The moving bracket of a robot servo joins two coaxial discs, one at each end of the servo, to whatever the user bolts on. From the output axis, in mm, the servo body reaches 11.25 forward, 35.25 back and 14.25 to each side, and the bracket must swing at least 100 degrees each way with flat leads beside the body. The discs' outer faces are 41.7 apart. Each is 19 across, with M3 threads on a 14 circle and an 8 mm centre that stands proud. Only one disc drives, with up to 3.92 N m. The far face takes kit parts by M3 on a 14 circle round an 8 mm hub and by M2.5 on 16 x 12, and carries 5 kg in any direction. 2,000 a year, indoors.

A U in 2.0 sheet does this with two bends. It is laser-cut from 5052-H32, which bends at a radius of one thickness, and needs no tooling at this volume. The sheet is 2.0 because 1.9, which would add 0.1 to the web's two clearances below, is not a stock thickness. The arms are 41.7 apart inside, to fit the discs.

The web's outer face is 23.3 from the axis, and the U is 21 wide. Swinging past the body's chamfered front corner, 17.6 from the axis, the web clears by 3.7. At 110 degrees its edge still leaves 2.2 beside the body for the leads.

The discs are already in place when the bracket goes on, so each arm has an open slot, 8.6 wide, that slides past the centre. Two screws hold each arm.

An arm pressed on its disc by the 5 kg bends at the disc's edge: 49 x 13.8 / 14.0 = 48 MPa, against a yield of about 190. An arm pulled off its disc is weaker at its slot, and needs a load test. The web has an 8.3 hole for a hub and both screw patterns.

The model, in CadQuery:

```python
"""Yoke."""

import math
import cadquery as cq

CASE_LENGTH, CASE_WIDTH, CASE_HEIGHT = 46.5, 28.5, 34
MOUNT_ACROSS = 16
MOUNT_RISE = 12
MIDDLE = CASE_HEIGHT / 2
MOUNT_HIGH, MOUNT_LOW = MIDDLE + MOUNT_RISE / 2, MIDDLE - MOUNT_RISE / 2
DISC_GAP = 0.6
DISC_THICKNESS = 3.25
DISC_CIRCLE = 14
HUB_D = 8
SHEET = 2  # a stock thickness
BEND_RADIUS = SHEET  # the tightest bend that this alloy bears
YOKE_WIDTH, YOKE_REACH, YOKE_SLOT, YOKE_TIP_RADIUS, YOKE_HOLE = 21, 23.3, 8.6, 2, 3.2
YOKE_INSIDE = CASE_HEIGHT + 2 * (DISC_GAP + DISC_THICKNESS)
WEB_CENTRE_HOLE, WEB_CIRCLE_HOLE, WEB_MOUNT_HOLE = HUB_D + 0.3, YOKE_HOLE, 2.7  # a web takes the horn's hub and its M3 screws


def polar(r, angle, centre=(0, 0)):
    return centre[0] + r * math.cos(math.radians(angle)), centre[1] + r * math.sin(math.radians(angle))


BASE_SCREWS = [(side * MOUNT_ACROSS / 2, z) for side in (1, -1) for z in (MOUNT_HIGH, MOUNT_LOW)]
DISC_HOLES = [polar(DISC_CIRCLE / 2, 90 * k) for k in range(4)]
WEB_HOLES = [(0, 0, WEB_CENTRE_HOLE), *[(x, z, WEB_CIRCLE_HOLE) for x, z in DISC_HOLES], *[(x, z - MIDDLE, WEB_MOUNT_HOLE) for x, z in BASE_SCREWS]]
ARM_HOLES = DISC_HOLES[:3]


def arm_outline(depth):
    """An arm of the yoke: round about the axis, and slotted to slide past the horn's hub."""
    slot = (
        cq.Workplane("XY")
        .center(0, -YOKE_WIDTH / 2)
        .slot2D(YOKE_WIDTH + YOKE_SLOT, YOKE_SLOT, 90)
        .extrude(depth, both=True)
    )
    return (
        cq.Workplane("XY")
        .circle(YOKE_WIDTH / 2)
        .extrude(depth, both=True)
        .union(cq.Workplane("XY").center(0, YOKE_REACH / 2).rect(YOKE_WIDTH, YOKE_REACH).extrude(depth, both=True))
        .cut(slot)
        .edges("|Z")
        .edges("<Y")
        .fillet(YOKE_TIP_RADIUS)
    )


def channel(inside, web):
    """A U that opens toward -y, with the outer face of its web at y = web."""
    length = 2 * CASE_LENGTH
    section = cq.Workplane("YZ", origin=(0, web - length / 2, 0))
    outer = section.rect(length, inside + 2 * SHEET).extrude(CASE_WIDTH, both=True).edges("|X").fillet(BEND_RADIUS + SHEET)
    inner = section.rect(length - 2 * SHEET, inside).extrude(CASE_WIDTH, both=True).edges("|X").fillet(BEND_RADIUS)
    return outer.cut(inner)


inside = YOKE_INSIDE
web = YOKE_REACH
holes = ARM_HOLES
hole_d = YOKE_HOLE

arm_holes = cq.Workplane("XY").pushPoints(holes).circle(hole_d / 2).extrude(inside, both=True)

web_holes = cq.Workplane("XZ", origin=(0, web, 0))
for x, z, d in WEB_HOLES:
    web_holes = web_holes.moveTo(x, z).circle(d / 2)
web_holes = web_holes.extrude(SHEET)

result = channel(inside, web).intersect(arm_outline(inside)).cut(arm_holes).cut(web_holes)
```
